- Buoyancy beside the camera bay in an underwater vehicle's half-round nose. It must lift at least 5 kg in sea water at 1,200 m.
- Datum: the nose's centre; y aft, z up.
- The skin's inside is a half round of 177 mm radius. Behind it, straps leave 174 mm above and below. A frame closes the back at y 43.5.
- Across, it starts at a rib; a lamp's opening begins 207 mm from there.
- A bar, 20 mm high, crosses at z 0 from y -176.5 to -136.5.
- A tilt motor, 70 mm across, lies crosswise at y -67.5, z 0. Its cable leaves aft.
- Other cables cross behind, aft of y 12, between z -148 and 148.
- It slides on sideways, over bar and motor; 40 a year, the same block for both sides.

At 12.1 MPa ordinary foam collapses, so this is cast syntactic foam, glass microspheres in epoxy, at 385 kg/m³. The block is routed as one constant profile, 196 mm thick. That stops short of the lamp's opening, and lets the block slide straight on from the side and serve either hand.

The profile follows the skin with 0.25 mm to spare. A slot 23 mm high clears the bar by 1.5 mm above and below, and runs 8 mm past it so that the cutter's 11 mm corners don't touch. The motor gets a slot 74 mm high, open at the back so its cable can leave. Between the two slots 24 mm of foam still joins the upper and lower halves.

A shallow recess in the rear face makes the cable lane. What remains is about 8.8 L, which lifts 8.8 x 0.64 = 5.6 kg.

CAD program (CadQuery, mm):

```python
"""Inner nose foam."""

import cadquery as cq

HEIGHT = 375
MID_Z = HEIGHT / 2
NOSE_Y = MID_Z  # centre of the round nose
SKIN_R = 185
SKIN_T = 8
INNER_R = SKIN_R - SKIN_T
BUTT_T = 3
NOSE_FRAME_Y = 231
BAR_T, BAR_W, BAR_Y = 20, 40, 11
TILT_Y = 120
ROTATOR_D = 70
FOAM_GAP = 0.25
FOAM_R = 11
NOSE_FOAM_TS, NOSE_LANE = (196, 110, 53.5), (198, 38, 337)  # the cables' lane: from y, between two heights

thickness = NOSE_FOAM_TS[0]


def window(x0, x1, y0, y1, radius):
    """A rounded window through the foam."""
    return (
        cq.Workplane("YZ")
        .center((x0 + x1) / 2, (y0 + y1) / 2)
        .rect(x1 - x0, y1 - y0)
        .extrude(thickness)
        .edges("|X")
        .fillet(radius)
    )


def nose(radius, back):
    """A half round about the nose's centre, with straight sides that reach so far behind it."""
    return (
        cq.Workplane("YZ")
        .moveTo(0, -radius)
        .lineTo(back, -radius)
        .lineTo(back, radius)
        .lineTo(0, radius)
        .threePointArc((-radius, 0), (0, -radius))
        .close()
        .extrude(thickness)
    )


# trimmed about the nose's centre, so that the butt straps slide over it
between_straps = cq.Workplane("YZ").rect(2 * HEIGHT, 2 * (INNER_R - BUTT_T - FOAM_GAP)).extrude(thickness)

half = ROTATOR_D / 2 + 2

result = (
    nose(INNER_R - FOAM_GAP, NOSE_FRAME_Y - NOSE_Y - FOAM_GAP)
    .intersect(between_straps)
    .cut(window(-HEIGHT, BAR_Y + BAR_W + 8 - NOSE_Y, -BAR_T / 2 - 1.5, BAR_T / 2 + 1.5, FOAM_R))
    .cut(window(TILT_Y - NOSE_Y - half, HEIGHT, -half, half, half - 1))
    .cut(window(NOSE_LANE[0] - NOSE_Y, HEIGHT, NOSE_LANE[1] - MID_Z, NOSE_LANE[2] - MID_Z, FOAM_R))
)
```
